Welding leaves the forks of a rock breaker arm a little wide or narrow, and this part takes up the difference at assembly. It lies loose round a 99.9 mm pin, between a 148 mm bronze thrust washer, whose rim is bevelled down to a 140 mm flat face, and the fork's flat steel face. After fitting, each joint should keep between 0.5 and 1.5 mm of end play. It is dropped in before the pin and may be stacked. The contact is greased but open to damp. A machine uses eight as a rule, so allow for 480 a year.

The allowed play spans exactly 1 mm, so a 1 mm shim is the thickest single size that can always bring a joint into range. One more or one less moves the gap by the full width of the band, and the fitter needs no assortment.

I cut it as a plain ring from S355 sheet. It carries pressure between two flat faces, and gives the bronze washer a face to run on. Zinc plating keeps it from rusting before fitting. Once the joint works, the zinc wears off where the faces rub, and there the grease keeps the rust away.

The outside is 148 mm, equal to the washer's rim, so the whole bronze face is backed. The ring's outer 4 mm stand over the washer's bevel, and the groove between them, 2 mm wide at its mouth, can catch dirt, so it is packed with grease at assembly. The bore is 101 mm, 0.55 mm clear of the pin all round, which lets the pin pass through a stack that is slightly out of line. The ring needs no slot, since it goes in ahead of the pin.

CAD program (CadQuery, mm):

```python
"""Pivot shim."""

import cadquery as cq

PIN = 100
WASHER_D = 148
SHIM_T = 1  # each fork takes as many shims as leave it 0.5 to 1.5 of play after welding


def make_pivot_shim():
    return cq.Workplane("XY").circle(WASHER_D / 2).circle((PIN + 1) / 2).extrude(SHIM_T)


result = make_pivot_shim()
```
